In a steered wheel module a gearmotor stands above a drive shaft, on the same axis, and must lift off without tools reaching inside. This part joins the two shafts. Heights are from the top face of the drive shaft's upper bearing.

- Both shafts are hexagons 7 mm across flats, with corners rounded to 8 mm. The lower one ends at 9 mm, the upper one starts at 9.5 mm.
- The part rests on the bearing's inner ring, 10 mm outside, and must not touch the shield round it. It also keeps the drive shaft from dropping.
- It turns inside a 15.4 mm bore up to 12.2 mm, then through a gear with a 14 mm bore. Free height is 25.5 mm.
- Torque is 0.77 N m at stall, reversing, at up to 1,150 rpm.
- It is fixed to the lower shaft before both go into the bore.

One per module, 100 a year.

A hexagon socket suits a motor that has to lift straight off: the flats carry the torque, and nothing need be undone. I turn the sleeve from 7075, which stands reversing flats better than softer 6061, and broach a 7.05 mm hexagon right through. The upper mouth has a 0.5 mm lead-in to find the motor's shaft.

The 14 mm gear bore sets the outside. At 13 mm there is 0.5 mm all round, and 2.4 mm of wall remains over the hexagon's corners. An M3 x 3 set screw on the shaft's flat then ends flush with the outside, so nothing catches in the bore. It sits 5 mm up, within the lower shaft's 9 mm, and only holds the shaft up.

With a length of 21 mm, the motor's shaft has 11.5 mm in the socket. A nose 10 mm across and 0.6 mm high at the lower end touches the inner ring alone and clears the shield.

CAD program (build123d, mm):

```python
"""Coupling."""

from math import hypot
from build123d import *

BREAK = 0.3  # edge break
REX_AF = 7
HEX_PLAY, HEX_LEAD = 0.05, 0.5
SET_SCREW_D = 3
SMALL_LAND = 10
NOSE_L = 0.6
COUPLING_D = 13
COUPLING_L = 21
COUPLING_SCREW_AT = 5


def chamfered(points):
    """The corners of a closed outline; a third number on a corner is its chamfer."""
    out = []
    for before, (r, z, *size), after in zip(points[-1:] + points[:-1], points, points[1:] + points[:1]):
        for other in (before, after) if size else ():
            run = hypot(other[0] - r, other[1] - z)
            out.append((r + (other[0] - r) * size[0] / run, z + (other[1] - z) * size[0] / run))
        out += [] if size else [(r, z)]
    return out


def half_section(points):
    with BuildSketch(Plane.XZ) as sketch:
        with BuildLine():
            Polyline(*chamfered(points), close=True)
        make_face()
    return sketch.sketch


def hexagon(across_flats, at=Plane.XY):
    """Corners on x, flats on y."""
    with BuildSketch(at) as sketch:
        RegularPolygon(across_flats / 2, 6, major_radius=False)
    return sketch.sketch


COUPLING_SECTION = [(REX_AF / 2, 0), (SMALL_LAND / 2, 0), (SMALL_LAND / 2, NOSE_L), (COUPLING_D / 2, NOSE_L, BREAK), (COUPLING_D / 2, COUPLING_L, BREAK),
                    (REX_AF / 2, COUPLING_L, HEX_LEAD)]

with BuildPart() as coupling:
    revolve(half_section(COUPLING_SECTION), Axis.Z)
    extrude(hexagon(REX_AF + HEX_PLAY), COUPLING_L, mode=Mode.SUBTRACT)
    with Locations(Plane.XZ.offset(COUPLING_D / 2)), Locations((0, COUPLING_SCREW_AT)):
        Hole(SET_SCREW_D / 2, COUPLING_D / 2)

result = coupling.part
```
